- Job: hold one end of a plinth rail in front of a switchboard cubicle, and fix it to the cubicle.
- Datum: the cubicle's front face (y = 0, forward), the ground (z = 0) and the fixing hole's centre line (x = 0).
- Cubicle: a 3.8 mm pilot hole at z 22 in 1.9 mm sheet, for a 4.8 x 13 tapping screw with a 9.1 mm head, driven from the front.
- Rail: a folded channel that ends 9.5 mm to one side of the centre line. It reaches from z 4 to 54, and its front face is at y 13.
- Room: 12 mm to the other side, where the next cubicle begins; a hinge lug above at z 55.2; the door's face at y 25.
- Load: the rail's weight and knocks from shoes.
- The floor may be damp. 1,000 a year.

What is needed is a short upright with a flat side for the rail and a seat for a screw. Box tube of 19.05 x 15.875 x 1.5 mm already has both, so the part is only sawn to 54 mm and drilled twice in a jig. Mild steel can be welded to the rail, and the two are then powder-coated together.

The depth follows from the rail. With 2 mm corners the tube's side is flat up to 13.9 mm from the cubicle, so the rail's front edge, at 13 mm, still lands on the flat. A tube 12.7 mm deep would end short of it.

The screw goes in through a 10 mm hole in the front wall, which its 9.1 mm head passes. The head then bears on the rear wall, round a 5.5 mm hole. A 13 mm screw is therefore enough, and tightening it can't crush the tube.

The foot stands on the ground and its top is level with the rail's, 1.2 mm under the hinge lug.

The part in build123d (millimetres):

```python
"""Plinth foot. A box tube on each end of the plinth rail. Its screw goes in through the front and bears on the rear wall.

Here y runs backward, against the brief's: the cubicle's face is at y = 0 and the foot lies before it, at negative y.
"""

from math import copysign
from build123d import *

CUT = Mode.SUBTRACT
SCREW_HOLE = 5.5
PLINTH_TOP = 54
PLINTH_SCREW_Z = 22
FOOT_W, FOOT_D, FOOT_WALL, FOOT_R, DRIVER_HOLE = 19.05, 15.875, 1.5, 2, 10


def front(y):
    """The sketch plane at y, seen from the front. It extrudes toward the viewer."""
    return Plane.XZ.offset(-y)


def pad(plane, u0, u1, v0, v1, radius, amount, mode=Mode.ADD, draft=0):
    """A rectangle with round corners, extruded."""
    with BuildSketch(plane) as outline:
        with Locations(((u0 + u1) / 2, (v0 + v1) / 2)):
            RectangleRounded(u1 - u0, v1 - v0, radius)
    extrude(outline.sketch, abs(amount), dir=plane.z_dir * copysign(1, amount), taper=draft, mode=mode)


def discs(plane, spots, diameter, amount, mode=Mode.ADD):
    with BuildSketch(plane) as outline:
        with Locations(*spots):
            Circle(diameter / 2)
    extrude(outline.sketch, amount, dir=plane.z_dir, mode=mode)


with BuildPart() as foot:
    for inset, mode in ((0, Mode.ADD), (FOOT_WALL, CUT)):
        pad(Plane.XY, inset - FOOT_W / 2, FOOT_W / 2 - inset, inset - FOOT_D, -inset, FOOT_R - inset, PLINTH_TOP, mode)
    discs(front(-FOOT_D), [(0, PLINTH_SCREW_Z)], DRIVER_HOLE, -FOOT_WALL, CUT)
    discs(front(0), [(0, PLINTH_SCREW_Z)], SCREW_HOLE, FOOT_WALL, CUT)

result = foot.part
```
